We need 300 gripper jaws a year. Half go on a finger that is the mirror image of the one described here.

u counts outwards from the finger's inner face, and the tips point to −y. The jaw lies on a flat seat that ends at y −27.3, with two M1.4 threads at u 1.9, y −22.6 and −25.6. Behind it the finger's cover ends at y −21. The two jaws must meet at u −0.75, before the housings touch, and hold small lenses and chips around y −39. The last 10 mm pass through a slot 2 mm high.

At the tip the jaw takes 3.5 N of grip and 5 N up or down. Under full grip, finger and jaw together splay by an estimated 0.27°, and the gripping faces should then lie parallel. Users change jaws at the bench, in a clean, dry room.

A flat jaw can be cut from sheet, which needs no tooling for 300 pieces. Turned over, it also fits the mirrored finger, so both screw holes are countersunk from both faces.

It is 1.6 mm thick after grinding, which leaves 0.4 mm in the slot. On the seat it is 3.1 mm wide. The front screw hole is the weakest section: 5 N upwards at the tip gives 5 × 13.4 / 0.57, or about 120 MPa, which is little for hardened steel. Ahead of the seat it narrows to 0.4 mm at the tip, for a clear view of small parts.

The outline cranks inwards to u −0.75. The gripping face is 9.6 mm long and toes in by 0.27°: the tips meet first, and the full grip brings the faces parallel.

The material is 420 stainless steel, laser-cut, drilled and countersunk in a jig, hardened to 48 HRC against wear, then ground on both flats and on the gripping face.

The part in FreeCAD (millimetres):

```python
"""Jaw. Countersunk from both faces, so that one jaw serves either finger."""

import math
import FreeCAD as App
import Part
from FreeCAD import Vector

M14 = (1.4, 0.3, 1.5)
head_land = 0.05  # rim of a countersunk head
jaw_head = 2  # of the M1.4 screw
close_travel = 9
stage_length = 30
height = 14
finger_width = 10.5
riser = 1.5
fixed_x = stage_length / 2 + riser - finger_width
moving_x = -stage_length / 2 + finger_width
body_top = 12.4
neck_u = 0.7
seat_u = 3.1
jaw_thickness = height - body_top
jaw_u = (0.2, 3.3)
jaw_root_y = -21.2
jaw_knee_y = -27
grip_u = -(fixed_x - moving_x - close_travel) / 2
grip_y = -30.4
tip_y = -40
tip_width = 0.4
toe = 0.27  # degrees that each gripping face toes in: the tips meet first, and the full grip bends the faces parallel
heel_u = grip_u + (grip_y - tip_y) * math.tan(math.radians(toe))
jaw_screw_u = (neck_u + seat_u) / 2
jaw_screw_y = (-22.6, -25.6)
SIDES = (1, -1)
jaw_screws = [(jaw_screw_u, y) for y in jaw_screw_y]

outline = [(jaw_u[0], jaw_root_y), (jaw_u[0], jaw_knee_y), (heel_u, grip_y), (grip_u, tip_y),
           (grip_u + tip_width, tip_y), (jaw_u[1], jaw_knee_y), (jaw_u[1], jaw_root_y)]
points = [Vector(x, y, -jaw_thickness / 2) for x, y in outline]
jaw = Part.Face(Part.makePolygon(points + points[:1])).extrude(Vector(0, 0, jaw_thickness))

hole_radius = M14[2] / 2
sink_radius = jaw_head / 2 + head_land
sink_depth = sink_radius - hole_radius  # 90 degree countersink
for x, y in jaw_screws:
    jaw = jaw.cut(Part.makeCylinder(hole_radius, jaw_thickness + 2, Vector(x, y, -jaw_thickness / 2 - 1)))
    for s in SIDES:
        jaw = jaw.cut(Part.makeCone(sink_radius, hole_radius, sink_depth,
                                    Vector(x, y, s * jaw_thickness / 2), Vector(0, 0, -s)))

result = jaw
Part.show(result)
```
